This piece carries a rotary table unit on a machine column. Measure back from the column's face, up from the unit's underside and sideways from the centre line.

- Column: M6 screws 40 either side, 10.5 and 90.5 up; 5 mm pins on the centre line at both heights.
- A 2 mm plated lip lies on the column in each row. Behind it a painted wall, 2.4 to 4.4 back, has openings 97 wide at its bottom and top edges, up to 18 and from 83 up. M4 countersunk screws hold it, 56 either side, at the same heights.
- Deck: 91 to 99 up, starting 15.5 back. The roof sheet's underside is 99 up, over deck and block. M5 screws 23 and 43 back, 5 mm dowels 33 back, all 66 either side.
- Floor sheets: top face 2 up, M4 screws under the M5 ones.
- A gear of 68.4 radius turns 85 back, 83 to 90 up.

Moment at the column: 35 N m. Dry, indoors. 300 a year.

The column's screws must not clamp paint, so two pads, 95 x 13, reach through the wall's openings with 1 mm to spare and meet the plated lips. I mill the block from 6061 flat bar: a web with two cheeks behind it, 144 wide and 97 high.

The moment puts 35 / 0.08 = 440 N on the upper pair of screws, light work for M6 threads through the 13 mm web. The screws may reach 15 mm past the column's face at most, as the deck's edge stands 0.5 mm behind the upper two threads. The gear sets the rest. The web's back is 1.6 mm clear of it, and the cheeks stop 47 mm behind the pad faces, where their inner corners are also 1.6 mm clear.

The cheeks are 8 mm lower than the web and form the deck's seat, with M5 threads and dowel seats on top and M4 threads below. The lower pin hole is round. The upper one is a slot 7 mm long, which forgives the pins' spacing, and it stops 8 mm deep because the gear runs behind it.

The model, in CadQuery:

```python
"""Mounting block. Carries the whole unit on the user's machine. The faces of its two pads lie on y = 0, with only the zinc-plated lips between them and the machine.

y = 0 is 2 behind the column's face, and z = 0, the block's underside, is 2 above the unit's. FRONT_Y, BLOCK_Y and the CHEEK places count from the gear's axis."""

import math
import cadquery as cq

PITCH = {3: 0.5, 4: 0.7, 5: 0.8, 6: 1.0, 8: 1.25}
TAP_DRILL = {3: 2.5, 4: 3.3, 5: 4.2, 6: 5.0, 8: 6.8}
DRILL_POINT = 118
RUN_OUT = 2.5  # pitches drilled beyond a blind thread
REAM_RUN_OUT = 1  # drilled beyond a blind reamed seat
MOUTH = 0.3  # chamfer at the mouth of a hole
EDGE = 0.5  # chamfer of edges and lead-ins
DOWEL_PRESS = 4.97
BOX_H = 101
FRONT_Y = -85
SHEET = 2
WALL_PLAY = 0.4  # between the painted wall and each lip
MOUNT_PITCH, MOUNT_ROWS = 40, 80
MOUNT_EDGE = (BOX_H - MOUNT_ROWS) / 2
MOUNT_ZS = (MOUNT_EDGE, BOX_H - MOUNT_EDGE)
PAD_W, PAD_L, PAD_H = 95, 13, SHEET + WALL_PLAY  # the block's pads reach through the wall, so that the mounting screws clamp no paint
WALL_SCREW_X = 56
WALL_SCREWS = [(side * WALL_SCREW_X, z) for z in MOUNT_ZS for side in (-1, 1)]
SINK_MOUTH = 0.8  # room for the rest of an M4 countersunk head, which is deeper than the sheet it holds
DECK_T = 8
BLOCK_W, BLOCK_DEPTH, BLOCK_WEB, CHEEK_W = 144, 47, 13, 12
BLOCK_Y = FRONT_Y + SHEET
BLOCK_H = BOX_H - 2 * SHEET
MOUNT_THREAD, MOUNT_PIN = 6, 5  # M6, and pin seats 5 H7
PIN_SLOT_L, PIN_SLOT_DEPTH = 7, 8  # the upper seat forgives the pitch of the pins; it is blind, as the gear wheel runs behind it
CHEEK_X = (BLOCK_W - CHEEK_W) / 2
CHEEK_Y, CHEEK_PITCH = -52, 20
CHEEK_DOWELS = [(side * CHEEK_X, CHEEK_Y) for side in (-1, 1)]
CHEEK_SCREWS = [(x, y + way * CHEEK_PITCH / 2) for x, y in CHEEK_DOWELS for way in (-1, 1)]
FRAME_THREAD = 11  # depth of the threads in the cheeks
DOWEL_DEPTH = 7


def drill_tip(diameter):
    return diameter / 2 / math.tan(math.radians(DRILL_POINT / 2))


def drilled_depth(thread, depth):
    return depth + RUN_OUT * PITCH[thread]


def pilot_drill(reamed):
    return round(reamed - 0.2, 1)


def section(*points):
    """Half the section of a round piece, from (diameter, height) points."""
    return cq.Workplane("XZ").polyline([(diameter / 2, z) for diameter, z in points]).close()


def blind_thread(thread, depth, mouth=MOUTH):
    """The room of a blind tapped hole, down from z = 0."""
    core, drilled = TAP_DRILL[thread], drilled_depth(thread, depth)
    half = section((0, 0), (thread + 2 * mouth, 0), (thread, -mouth), (thread, -depth), (core, -depth), (core, -drilled), (0, -drilled - drill_tip(core)))
    return half.revolve(360, (0, 0), (0, 1))


def blind_seat(diameter, depth, mouth=MOUTH):
    """The room of a blind reamed hole, down from z = 0, with the pilot drill's end below it."""
    pilot, drilled = pilot_drill(diameter), depth + REAM_RUN_OUT
    half = section((0, 0), (diameter + 2 * mouth, 0), (diameter, -mouth), (diameter, -depth), (pilot, -depth), (pilot, -drilled), (0, -drilled - drill_tip(pilot)))
    return half.revolve(360, (0, 0), (0, 1))


def cut_at(body, tool, spots, z):
    room = tool.val()
    plane = cq.Workplane("XY", origin=(0, 0, z))
    return body.copyWorkplane(plane).pushPoints(spots).cutEach(lambda loc: room.moved(loc), True)


ledge = BLOCK_H - DECK_T
lower, upper = (z - SHEET for z in MOUNT_ZS)
on_block = lambda spots: [(x, y - BLOCK_Y) for x, y in spots]
front = cq.Workplane("XZ")
wall = cq.Workplane("XZ", origin=(0, PAD_H, 0))
low_corner = (True, False, False)

block = cq.Workplane("XY", origin=(0, PAD_H, 0)).box(BLOCK_W, BLOCK_DEPTH - PAD_H, BLOCK_H, centered=low_corner)
block = block.cut(cq.Workplane("XY", origin=(0, BLOCK_WEB, 0)).box(BLOCK_W - 2 * CHEEK_W, BLOCK_DEPTH, BLOCK_H, centered=low_corner))
block = block.cut(cq.Workplane("XY", origin=(0, BLOCK_WEB, ledge)).box(BLOCK_W, BLOCK_DEPTH, DECK_T, centered=low_corner))

pads = cq.Workplane("XZ").pushPoints([(0, lower), (0, upper)]).rect(PAD_W, PAD_L).extrude(-PAD_H)
block = block.union(pads).faces("<Y").edges().chamfer(EDGE)

pin_slot = cq.Workplane("XZ").center(0, upper).slot2D(PIN_SLOT_L, MOUNT_PIN, 90).extrude(-PIN_SLOT_DEPTH)
block = block.cut(pin_slot)
slot_mouth = cq.selectors.BoxSelector(
    (-MOUNT_PIN, -0.1, upper - PIN_SLOT_L / 2 - 0.5),
    (MOUNT_PIN, 0.1, upper + PIN_SLOT_L / 2 + 0.5),
)
block = block.edges(slot_mouth).chamfer(MOUTH)

block = block.copyWorkplane(front).pushPoints([(0, lower)]).cskHole(MOUNT_PIN, MOUNT_PIN + 2 * MOUTH, 90)
block = (
    block.copyWorkplane(front)
    .pushPoints([(side * MOUNT_PITCH, z) for side in (-1, 1) for z in (lower, upper)])
    .cskHole(MOUNT_THREAD, MOUNT_THREAD + 2 * MOUTH, 90)
)
block = (
    block.copyWorkplane(wall)
    .pushPoints([(x, z - SHEET) for x, z in WALL_SCREWS])
    .cskHole(4, 4 + 2 * SINK_MOUTH, 90)
)

block = cut_at(block, blind_thread(5, FRAME_THREAD), on_block(CHEEK_SCREWS), ledge)
block = cut_at(block, blind_seat(DOWEL_PRESS, DOWEL_DEPTH), on_block(CHEEK_DOWELS), ledge)
from_below = blind_thread(4, FRAME_THREAD, SINK_MOUTH).rotate((0, 0, 0), (1, 0, 0), 180)
block = cut_at(block, from_below, on_block(CHEEK_SCREWS), 0)

result = block
```
